- Outer vessel of a gel electrophoresis set. It holds about 5.3 L of buffer, and users watch the gels through it.
- Datum: centre of the footprint, z = 0 on the bench. Buffer is filled to z = 209, which must be readable.
- A gel insert hangs inside, within x ±118, y ±55, from z = 19 up. Its two ears, 28 wide, rest at z = 244 and reach x = ±130.
- Springy tongues run on to x = ±140, 13 wide on the left and 9 on the right. Their barbs catch under a surface at z = 250 and pull up with 20 N in all.
- A 10 mm cooling tube lies on the floor and leaves at y = -59 left and +59 right, centre z = 246. It is still curving, about 5 lower, at x = ±123.
- The lid rests at z = 253; inside it measures 293 x 153, narrowing to 135 deep for |x| < 45. Two keying posts with M5 x 12 studs stand at (±136, 46).
- 4 to 45 °C, mild detergent. 1,500 a year.

The gels must stay visible and the vessel must not leak, so it is one moulding in clear acrylic with no bonded seams. Walls are 4 mm. Each side leans out 5 mm over the 253 height, about 1.1° of draft, which lets the deep core release.

Front and back have panels recessed 9 mm and the ends 4 mm, where the insert leaves room; they cut the buffer by about 0.5 L. Flanges at the two ends only, reaching x = ±145.5, carry the posts in M5 holes 14 deep. Their 3 mm top plate puts the catch for the barbs at z = 250. The tongue notches differ in width, so the insert seats one way round.

The ear notches are 29 wide. The tube's notches are 11.5 wide and cut deeper at the wall, where the tube still curves. The deeper cut flares evenly, from 11.5 at z = 241 to 12.3 at the rim. If it ended at z = 245, 12.3 wide under a notch of only 11.5, the 0.4 ledge left on each side would hold the core in the mould. The sprue sits under the floor in a recess 0.8 deep and is milled off, so the tank stands flat. The fill line is engraved.

The part in build123d (millimetres):

```python
"""Tank."""

from build123d import *

UP = (Align.CENTER, Align.CENTER, Align.MIN)
DOWN = (Align.CENTER, Align.CENTER, Align.MAX)
TANK_FOOT, TANK_RIM = (252, 141, 124, 54), (262, 151, 102, 44)
TANK_H, TANK_WALL = 253, 4
PANEL_DEPTH, END_PANEL_DEPTH, PANEL_FLANK = 9, 4, 5
FLANGE_X, FLANGE_D, FLANGE_H, FLANGE_WALL = 145.5, 148, 18, 3
FILL_X, FILL_Z, FILL_LENGTH, FILL_W, FILL_DEPTH = -71, 209, 21, 1, 0.2
FILL_Y = -(TANK_FOOT[1] + (TANK_RIM[1] - TANK_FOOT[1]) * FILL_Z / TANK_H) / 2
GATE_RECESS, GATE_DEPTH = (50, 32), 0.8
POST_X = 136
POST_Y = 46
POST_THREAD = 5
POST_STUD = 12
LID_PLAN = (300, 160, 96)
COIL_SLOT, COIL_PLAY = 11.5, 1  # slot width, and further room below the tube
COIL_Y = 59
COIL_END_Z = 246
INSERT_Z = 19
CORE_Y = 14
TONGUE_X = 140
EAR_Z = 225
FORK_PLAY = 0.2
CATCH_X = 137
FORK_Y = {-1: 6.5, 1: 4.5}  # the left tongue is the wider one, so the insert seats one way only


def plan(width, depth, panel, end_panel=0, corner=6):
    """A rounded rectangle with a recessed panel in the long sides and in the ends, if they have one."""
    x, y = width / 2, depth / 2
    quarter = [(panel / 2 - PANEL_FLANK, y - PANEL_DEPTH), (panel / 2, y), (x, y)] if panel else [(x, y)]
    if end_panel:
        quarter += [(x, end_panel / 2), (x - END_PANEL_DEPTH, end_panel / 2 - PANEL_FLANK)]
    half = quarter + [(u, -v) for u, v in reversed(quarter)]
    with BuildSketch() as outline:
        Polygon(*reversed(half + [(-u, -v) for u, v in half]), align=None)
        fillet(outline.vertices(), corner)
    return outline.sketch


def tank_form(inset):
    """The tank's outside, or with an inset its inside."""
    with BuildPart() as form:
        for z, sizes in ((0, TANK_FOOT), (TANK_H, TANK_RIM)):
            with BuildSketch(Plane.XY.offset(z)):
                add(plan(*sizes))
                if inset:
                    offset(amount=-inset)
        loft(ruled=True)
        if inset:
            split(bisect_by=Plane.XY.offset(inset))
        fillet(form.edges().group_by(Axis.Z)[0], 1.5 if inset else 3.5)
    return form.part


def coil_slots(z, flare, length=30):
    """Two round-ended slots for the coil's ends; they open upward or, with a negative flare, downward."""
    r = COIL_SLOT / 2
    with BuildPart() as slots:
        with BuildSketch(Plane.YZ.offset(TANK_RIM[0] / 2 - 2 * TANK_WALL)):
            with Locations((COIL_Y, z)):
                Circle(r)
                Polygon((-r, 0), (r, 0), (r + 0.4, flare), (-r - 0.4, flare), align=None)
        slot = extrude(amount=length, dir=(1, 0, 0))
        add(slot.rotate(Axis.Z, 180))
    return slots.part


def tank_room():
    """The inside, with the rim's notches for the coil and the insert's ears and tongues, and the posts' holes."""
    with BuildPart() as room:
        add(tank_form(TANK_WALL))
        add(coil_slots(COIL_END_Z - COIL_PLAY, 12))
        add(coil_slots(COIL_END_Z - 5, 12, 3 * TANK_WALL))  # up to the rim, as the tube still bends where it crosses the wall
        with BuildSketch(Plane.XY.offset(INSERT_Z + EAR_Z)):
            Rectangle(2 * CATCH_X, 2 * CORE_Y + 1)
        extrude(amount=15, taper=-3)
        for side, half in FORK_Y.items():  # flared notches close the tongues, whose barbs then catch under the flange
            with BuildSketch(Plane.XY.offset(TANK_H - FLANGE_WALL)), Locations((side * CATCH_X, 0)):
                Rectangle(2 * (TONGUE_X - CATCH_X) + 1, 2 * (half + FORK_PLAY))
            extrude(amount=FLANGE_WALL + 1, taper=-20)
        with Locations((POST_X, POST_Y, TANK_H), (-POST_X, POST_Y, TANK_H)):
            Cylinder((POST_THREAD - 1) / 2, POST_STUD + 2, align=DOWN)
    return room.part


def tank_moulding():
    with BuildPart() as tank:
        with BuildSketch(Plane.XY.offset(TANK_H)):
            RectangleRounded(2 * FLANGE_X, FLANGE_D, 3)
        extrude(amount=-FLANGE_H, taper=1)
        with BuildSketch(Plane.XY.offset(TANK_H - FLANGE_H)):
            RectangleRounded(2 * (FLANGE_X - FLANGE_WALL), FLANGE_D - 2 * FLANGE_WALL, 1)
        extrude(amount=FLANGE_H - FLANGE_WALL, taper=1, mode=Mode.SUBTRACT)
        Box(TANK_RIM[0] - 20, LID_PLAN[1], 2 * TANK_H, align=UP, mode=Mode.SUBTRACT)
        with Locations((POST_X, POST_Y, TANK_H), (-POST_X, POST_Y, TANK_H)):
            Cone(5.2, 5.5, POST_STUD + 2, align=DOWN)
        add(tank_form(0))
        add(tank_room(), mode=Mode.SUBTRACT)
        with BuildSketch():  # the sprue is trimmed in this recess
            RectangleRounded(*GATE_RECESS, 2)
        extrude(amount=GATE_DEPTH, taper=30, mode=Mode.SUBTRACT)
    return tank.part


with BuildPart() as tank:
    add(tank_moulding())
    with Locations((POST_X, POST_Y, TANK_H), (-POST_X, POST_Y, TANK_H)):
        Hole(POST_THREAD / 2, POST_STUD + 2)
    with BuildSketch(Plane.XZ.offset(-FILL_Y)), Locations((FILL_X, FILL_Z)):  # fill line
        SlotOverall(FILL_LENGTH, FILL_W)
    extrude(amount=FILL_DEPTH, both=True, mode=Mode.SUBTRACT)

result = tank.part
```
